A feeder cabinet carries its powder hopper by the rim. This part holds that rim inside the cabinet's sheet shell. Datum: hopper centre, on the face under the rim; x across, y to the rear, z up.

- Hopper body below the rim: 506 mm wide, 430 mm long. Its rim reaches x ±285 and y ±239.
- Load: 50 kg of powder and about 20 kg of hopper and auger with its motor, 690 N.
- Shell: inner side faces at x ±293.8, rear face at y 313.8, rear corners of 48.8 mm inner radius. Its upper edge starts to slope down at y −258.
- Four M5 screws pass upward at x ±272, y ±170, through the rim into the cabinet's top.
- Damp barn air and milk powder.
- 150 a year.

The hopper has to drop in from above and rest on all four sides, so the part is a flat ring with an opening of 510 × 436 mm. That leaves 2 mm beside the hopper and 3 mm at its ends, and the rim still bears on 30 mm at the sides and 21 mm at the ends.

It is laser cut and folded from 2 mm stainless steel 304, which stands damp and powder without paint. Both sides are folded down by 22 mm. These flanges lie flat against the shell, where they can be spot welded, and they stiffen the narrow side strips. They are 430 mm long, as long as the hopper.

At the rear the ring ends 1 mm short of the wall, with 48 mm corners that follow the shell. At the front it stops 10 mm before the slope. The four screw holes are 5.5 mm, normal clearance for M5.

CAD program (CadQuery, mm):

```python
"""Top frame. Carries the hopper by its rim; origin over the hopper's middle, on the upper face."""

import cadquery as cq

CLEAR = {3: 3.4, 4: 4.5, 5: 5.5, 6: 6.6, 8: 9, 10: 11}  # ISO 273 medium
THIN = 1.2
SHEET = 2
SHELL_W = 590
SHELL_D = 690
SHELL_R = 50
INNER_W = SHELL_W - 2 * THIN
SLOPE_Y = -228
PAN_FLANGE = 22
HOPPER_W = 500
HOPPER_L = 430
HOPPER_Y = 30
RIM_SCREWS = [(x, y) for x in (-272, 272) for y in (-170, 170)]


def rounded(w, h, r, thickness):
    """Plate with rounded corners, its upper face on XY."""
    return (
        cq.Workplane("XY", origin=(0, 0, -thickness))
        .box(w, h, thickness, centered=(True, True, False))
        .edges("|Z")
        .fillet(r)
    )


def channel(w, h, thickness, radius):
    """Bent sheet, a U that opens downward, with its outer face on XY; radius is inside the bends."""
    outer = (
        cq.Workplane("XY", origin=(0, 0, -h))
        .box(w, HOPPER_L, h, centered=(True, True, False))
        .edges("|Y and >Z")
        .fillet(radius + thickness)
    )
    inner = (
        cq.Workplane("XY", origin=(0, 0, -h))
        .box(w - 2 * thickness, HOPPER_L, h - thickness, centered=(True, True, False))
        .edges("|Y and >Z")
        .fillet(radius)
    )
    return outer.cut(inner)


front, back = SLOPE_Y + 10 - HOPPER_Y, SHELL_D / 2 - THIN - 1 - HOPPER_Y
plan = (
    cq.Workplane("XY", origin=(0, (front + back) / 2, -SHEET))
    .box(INNER_W - 6 * SHEET, back - front, SHEET, centered=(True, True, False))
    .edges("|Z and >Y")
    .fillet(SHELL_R - 2)
)
screws = cq.Workplane("XY").pushPoints(RIM_SCREWS).circle(CLEAR[5] / 2).extrude(-SHEET)

frame = (
    channel(INNER_W, PAN_FLANGE, SHEET, SHEET)
    .union(plan)
    .cut(rounded(HOPPER_W + 10, HOPPER_L + 6, 3, SHEET))
    .cut(screws)
)

result = frame
```
